The job is a cylinder tube for 250 bar and 100,000 full-pressure cycles, working outdoors on a grapple.

Inside runs a 100 mm piston. Take the tube's base end as zero. A cap with a 9 mm spigot closes it there, held by a girth weld. At the other end a gland screws in on M104 × 1.5 over 19 mm, and its flange seats at 392. The gland's seal lies between 357 and 363 and must be pushed past the thread without being cut. Oil enters through two port bosses on the outside, with ways at 19.5 and 349.5; the second is turned 65° clockwise from the first, seen from the gland end. If the piston stalls against the gland, the tube is pulled with 196 kN. The tube passes between lugs 122 mm apart. We make 300 a year.

Fatigue at the oil ways settles the material. With 114 outside, the bore sees 25 × (57² + 50²)/(57² − 50²) = 192 MPa, and the edge of a hole about three times that. Plain structural tube would yield there. Quenched and tempered 42CrMo4 yields at about 750 MPa, so that is the tube, preheated for its welds. The outside leaves 4 mm to each lug.

At the gland the M104 thread leaves a wall of 5 mm. The stalled piston's pull is 196 kN / 1,712 mm² = 115 MPa there. The thread runs out without a groove, which would cut the wall further. Behind it a 3 mm long cone leads the seal from 102.4 down to the 100 bore.

The drawn tube is skimmed outside and drilled with two 8 mm ways. The ports are welded on before honing, so their distortion is honed out. The bore runs straight through, and the hone can pass out at both ends. Thread and cone are cut after that, true to the bore, because the second port's weld ends only about 7 mm from the thread and would distort it.

The piston goes in from the gland's end, and its seal crosses the second way. A sharp edge there could cut it, because the seal's free lips stand 0.35 mm beyond the bore and spring out into the way. So the inner edges of both ways are rounded to 0.5 mm. That is done after honing, which would sharpen them again, and before the cap is welded in, while each way can be reached from its own end of the tube.

The part in CadQuery (millimetres):

```python
"""Barrel. A honed tube. The gland's M104 x 1.5 thread runs out without a groove, and a cone behind it leads the seals in."""

from math import cos, hypot, radians, sin
import cadquery as cq


def polar(r, angle):
    return r * cos(radians(angle)), r * sin(radians(angle))


STROKE = 297
EDGE = 0.5
BORE = 100
BARREL_D = 114
CAP_AT = 26
NECK_L = 7
CAP_RIM = 8
CAP_SPIGOT = 9
CAP_NOSE = 12
GLAND_NOSE = 8
BARREL_AT = CAP_AT + NECK_L + CAP_RIM
PISTON_L = 28
PISTON_HOME = BARREL_AT + CAP_SPIGOT + CAP_NOSE
PISTON_AT = PISTON_HOME + STROKE
GLAND_AT = PISTON_AT + PISTON_L
GLAND_LAND = 19
GLAND_THREAD_L = 19
GLAND_THREAD = 104
GLAND_IN = GLAND_NOSE + GLAND_LAND + GLAND_THREAD_L
BARREL_L = GLAND_AT + GLAND_IN - BARREL_AT
BARREL_THREAD_L, BARREL_RUN_OUT, BARREL_CONE, BARREL_CORE = 19.5, 2.5, 3, 102.4
PORT_D = 30
PORT_WAY = 8
WAY_ROUND = 0.5  # on the ways' inner edges, after honing: the piston's seal crosses the second way as it goes in
PORT_LAND = 8  # the base port stands back from the girth weld, for the torch
PORT_LEAN = 65  # the gland port's turn from the base port, clockwise seen from the gland end
WAY_OFFSET = 3.5  # each oil way lies toward its nose from the boss's middle
PORTS = [(at, lean, at + way * WAY_OFFSET) for at, lean, way in ((BARREL_AT + PORT_LAND + PORT_D / 2, 0, -1), (GLAND_AT, PORT_LEAN, 1))]


def section(points):
    """The half section of a turned piece, from (diameter, z) points."""
    return cq.Workplane("XZ").polyline([(d / 2, z) for d, z in points]).close()


def radial(angle, r, z):
    """The plane that touches a round piece at that angle and height, facing out."""
    return cq.Plane(origin=(*polar(r, angle), z), xDir=(0, 0, 1), normal=(*polar(1, angle), 0))


BARREL_THREAD_AT = BARREL_L - BARREL_THREAD_L
BORE_END = BARREL_THREAD_AT - BARREL_RUN_OUT - BARREL_CONE
BARREL_OUTSIDE = [(BARREL_D - 2 * EDGE, 0), (BARREL_D, EDGE), (BARREL_D, BARREL_L - EDGE), (BARREL_D - 2 * EDGE, BARREL_L)]

# The piece is turned half round, so that the model's seam doesn't cross a way's edge
barrel = (
    section([(BORE, 0), *BARREL_OUTSIDE, (GLAND_THREAD, BARREL_L), (GLAND_THREAD, BARREL_THREAD_AT),
             (BARREL_CORE, BARREL_THREAD_AT), (BARREL_CORE, BORE_END + BARREL_CONE), (BORE, BORE_END)])
    .revolve(360, (0, 0, 0), (0, 1, 0))
    .rotate((0, 0, 0), (0, 0, 1), 180)
)
for _, lean, way in PORTS:
    barrel = barrel.cut(
        cq.Workplane(radial(-lean, BARREL_D / 2, way - BARREL_AT)).circle(PORT_WAY / 2).extrude(BARREL_D / 4, both=True)
    )

# where the ways meet the bore
barrel = (
    barrel.edges("%BSPLINE")
    .filter(lambda edge: hypot(edge.startPoint().x, edge.startPoint().y) < BARREL_D / 2 - 1)
    .fillet(WAY_ROUND)
)

result = barrel
```
